The robot's battery weighs 18 kg and stands on a flat floor of 10 mm aluminium plate. Straps hold it down, but something has to keep it from sliding out sideways. I need a stop for each of its two sides, 20 a year.

Take the battery's side as datum. It is flat down to the floor and 230 mm long. In a hard sideways stop it pushes with up to twice its weight, 350 N. On one side a contactor begins 17.5 mm away, so everything has to fit in between. The floor may be drilled and tapped there. On the other side the battery's grip stands out 45 mm over the stop, 77 mm above the floor; its opening is 106 mm long, centred on the side, and reaches 33 mm out. To change the battery, a trainee must be able to take the stop off from above with a hand tool. The bay is dry and closed.

This is a short block in a narrow gap, so I saw it from 12 mm square 6061-T6 bar, 80 mm long, and only drill it. Set 1 mm off the battery, it ends 13 mm out and leaves 4.5 mm to the contactor.

Two 5.5 mm holes, 50 mm apart, take M5 cap screws from above into the floor. At about 5 kN of preload each, with a friction of 0.12, they hold 2 × 5 kN × 0.12 = 1.2 kN against the 350 N, so the screws are not loaded in shear. A 20 mm screw leaves 8 mm of thread in the 10 mm plate.

The holes lie on the bar's middle, so it fits either side and either way round. Under the grip, both screws stand 7 mm out and 25 mm from the middle, so a long hex key reaches them through its opening. It needs no coating in a dry bay; tumbling takes off the saw's burrs.

The model, in CadQuery:

```python
"""Stop bar. Keeps the battery from sliding out sideways.
Drawn about its own middle, which lies 7 mm off the battery's side and 6 mm above the floor; z is up"""

import cadquery as cq

STOP_BAR, STOP_BAR_L, STOP_BAR_SCREW = 12, 80, 25
CLEARANCE = {2.5: 2.9, 3: 3.4, 4: 4.5, 5: 5.5, 6: 6.6, 8: 9}

bar = (
    cq.Workplane("XY")
    .box(STOP_BAR_L, STOP_BAR, STOP_BAR)
    .faces(">Z")
    .workplane()
    .pushPoints([(-STOP_BAR_SCREW, 0), (STOP_BAR_SCREW, 0)])
    .hole(CLEARANCE[5])
)

result = bar
```
